A drone gimbal's roll motor sits in a cage on a hanging post. This part closes the cage's back and holds the motor's fixed half.

Datum: the roll axis; y up.

- Motor, 76 mm across: four M3 threads on a 30 mm circle, at 45°. It finds its own centre at assembly, so allow it 0.2 mm each way.
- The motor's middle is hollow, but its lead leaves at the rim, in front of this plate.
- Pillars with M2.5 threads stand on a 43 mm radius, at −90°, −20° and 200°.
- Spacers with M3 threads, in line with the post, are at x = ±14.5, y = 54 and 97.
- A 45 g controller sticks on behind with two pads, 22 × 36 mm, centred at x = ±26, y = 0.
- Motor torque reaches 0.9 N m. The camera's overhang pushes the motor upward with 420 N in rough flight.
- Stay within 55 mm of the axis below, for ground clearance.
- Low mass; 500 a year.

Both loads act in the plate's own plane, where a flat sheet is stiff. Phenolic laminate, 3 mm thick and routed, is therefore enough, and lighter than aluminium. The outline is a disc of 47 mm radius, which surrounds the three pillars, with a neck 37 mm wide up to the post's spacers.

If the neck alone took the 420 N, its two strips beside the window, 16 mm wide together, would see 420 / 48 = 9 MPa. The window and two slots in the disc save mass. The slots lie above and below the pads, so the controller keeps its full sticking area.

The motor's holes are 3.5 mm for M3 screws, which gives 0.25 mm of float each way. Once tightened, friction under four screw heads has to hold the motor, so they need thread locker and a set torque. A 13 mm centre hole leaves the motor's hollow middle open and saves a little mass; no lead runs through it.

The model, in CadQuery:

```python
"""Roll rear plate."""

from math import cos, radians, sin
import cadquery as cq

STATOR_PCD = 30
STATOR_HOLE = 3.5
CAGE_T = 3
ROLL_CAGE_R = 47
ROLL_SPACER_R = 43
POST_SCREWS = [(x, z) for x in (-14.5, 14.5) for z in (54, 97)]


def polar(r, angle):
    return r * cos(radians(angle)), r * sin(radians(angle))


ROLL_SPACERS = [polar(ROLL_SPACER_R, a) for a in (-90, -20, 200)]

neck = (
    cq.Workplane("XY")
    .polyline([
        polar(ROLL_CAGE_R - 0.5, 155),
        polar(ROLL_CAGE_R - 0.5, 25),
        (18.5, 52),
        (18.5, 101),
        (-18.5, 101),
        (-18.5, 52),
    ])
    .close()
    .extrude(CAGE_T)
    .edges("|Z and >Y")
    .fillet(3)
    .edges(cq.selectors.BoxSelector((-19, 51, -1), (19, 53, CAGE_T + 1)))
    .fillet(8)
)
keyhole = cq.Workplane("XY").circle(ROLL_CAGE_R).extrude(CAGE_T).union(neck)

window = (
    cq.Workplane("XY")
    .center(0, 76.5)
    .rect(21, 33)
    .extrude(CAGE_T)
    .edges("|Z")
    .fillet(1.7)
)

result = (
    keyhole
    .cut(window)
    .pushPoints([(0, -28), (0, 32)])
    .slot2D(32, 16)
    .cutThruAll()
    .pushPoints(ROLL_SPACERS)
    .circle(2.7 / 2)
    .cutThruAll()
    .pushPoints(POST_SCREWS)
    .circle(3.2 / 2)
    .cutThruAll()
    .pushPoints([polar(STATOR_PCD / 2, a) for a in (45, 135, 225, 315)])
    .circle(STATOR_HOLE / 2)
    .cutThruAll()
    .pushPoints([(0, 0)])
    .circle(13 / 2)
    .cutThruAll()
)
```
